This is the start button in the top of a robot vacuum cleaner: it passes a finger's push to a switch on the board below and glows when a lamp beside the switch is lit. Heights are from the floor, on the button's axis. The switch's plunger is 3.5 mm across, with its tip at 65.1 mm; it needs 1.6 N, travels 0.25 mm and springs back. A deck from 70.5 to 73 mm has a 4 mm hole on the axis and a 3.2 mm hole for the lamp's light 4.8 mm to one side. The outer panel, from 75 to 77.5 mm, is fitted last, from above, and has a 16.4 mm hole; its ribs stay 15 mm from the axis. The button must not fall out when the robot is turned over, and 100,000 are needed a year.

Light has to come through the cap, so I mould the whole button in pale, translucent polycarbonate, as one round piece that needs no turning into place. A stem 3.6 mm across, tapering to 3.3 mm, reaches down through the deck to the plunger at 65.1 mm.

A 19 mm flange, 1 mm thick, lies between deck and panel. It is over 1.2 mm wider than the panel's hole all round, so the panel traps the button without any clip. It has 0.4 mm of play up to the panel and 0.6 mm down to the deck. The switch uses 0.25 mm of that; if a hard push bends the board further, the flange lands on the deck.

The cap is hollow, 13 mm across inside, which takes in the lamp's hole. Its middle is 1.4 mm thick and lies 0.3 mm below a raised ring, so a finger finds it.

The part in build123d (millimetres):

```python
"""Button. Its stem rests on the switch; the lamp lights its cap through a hole in the deck."""

from build123d import *

RIB = 1.6
SHELL_WALL = 2.5
DECK_Z = 73
PLATE_Z = 77.5
BUTTON_D = 16
BUTTON_FLANGE, BUTTON_STEM = 19, 3.6
BUTTON_FLOAT, BUTTON_STROKE = 0.4, 0.6  # free play up to the top panel, and the way down to the deck
TACT_H = 7
BOARD_T = 1.6
MAIN_Z = 56.5
UNDER_PLATE = PLATE_Z - SHELL_WALL
MAIN_TOP = MAIN_Z + BOARD_T


def profile(points, plane):
    """A closed sketch through points; three numbers in a row are an arc to that point, with its radius."""
    with BuildSketch(plane) as section:
        with BuildLine():
            for a, b in zip(points, points[1:] + points[:1]):
                if len(b) == 3:
                    RadiusArc(a[:2], b[:2], b[2])
                else:
                    Line(a[:2], b)
        make_face()
    return section.sketch


def turned(points):
    """A profile of (radius, z), revolved about z."""
    with BuildPart() as solid:
        revolve(profile(points, Plane.XZ), Axis.Z)
    return solid.part


r, under, over, foot = BUTTON_D / 2, DECK_Z + BUTTON_STROKE, UNDER_PLATE - BUTTON_FLOAT, MAIN_TOP + TACT_H
with BuildPart() as button:
    add(turned([(0, foot), (BUTTON_STEM / 2 - 0.15, foot), (BUTTON_STEM / 2, PLATE_Z - RIB), (r - RIB, PLATE_Z - RIB), (r - RIB + 0.1, under), (BUTTON_FLANGE / 2, under),
                (BUTTON_FLANGE / 2 - 0.05, over), (r, over), (r - 0.05, PLATE_Z - 0.3), (r - 0.5, PLATE_Z + 0.1), (r - 2, PLATE_Z + 0.1), (r - 2.6, PLATE_Z - 0.2), (0, PLATE_Z - 0.2)]))

result = button.part
```
